Please design the bracket on which a coil spring pushes down the tail of an AGV's wheel rocker. Everything is measured from the spring's upright axis and from the floor.

The rocker's tail is a 12 mm steel plate, upright, from z = 46 to 78 mm. Its inner face is 16 mm outboard of the axis, and it can be slotted from its rear end. The chassis wall is 44 mm inboard.

The spring is 24 mm outside, and its foot stands at z = 64. It presses with 250 N at rest and 410 N at full travel. A fixed 10 mm post runs down its middle. The tail moves about 10 mm up and down past it.

In a harsh stop the part lands on a polyurethane buffer around the post, 25 mm across with its top at z = 46. Allow 2 kN. Quantity: 600 a year.

The part is a small shelf, loaded from above by the spring and from below by the buffer. A 36 × 48 × 10 mm block of S235 does both. It is laser-cut, and its hole and recess are milled.

The buffer sets the strength. 2 kN at 16 mm from the plate gives 32 N m, and 36 × 10 mm carries that at 53 MPa.

A recess 25 mm across and 2 mm deep keeps the 24 mm spring centred. The 14 mm hole leaves 2 mm all round the post, so the tail can swing without rubbing. The flat underside is wider than the 25 mm buffer and starts 10 mm above it.

The outboard edge enters the tail's slot by 8 of its 12 mm. That leaves a 4 mm groove to weld from outside. The two inboard corners are rounded to 12 mm.

The part in CadQuery (millimetres):

```python
"""Spring seat. Welded from outside into the slot in a rocker's tail. The spring stands in its recess, and it lands on the pitch buffer. The spring's axis is z, y points outboard, and z = 0 is the underside, 56 mm above the floor."""

import cadquery as cq

SPRING_SEAT, SPRING_SEAT_HOLE, SPRING_RECESS = (36, 48, 10), 14, (25, 2)

result = (
    cq.Workplane("XY")
    .box(*SPRING_SEAT, centered=(True, True, False))
    .edges("|Z and <Y")
    .fillet(12)
    .faces(">Z")
    .workplane(origin=(0, 0, SPRING_SEAT[2]))
    .cboreHole(SPRING_SEAT_HOLE, *SPRING_RECESS)
)
```
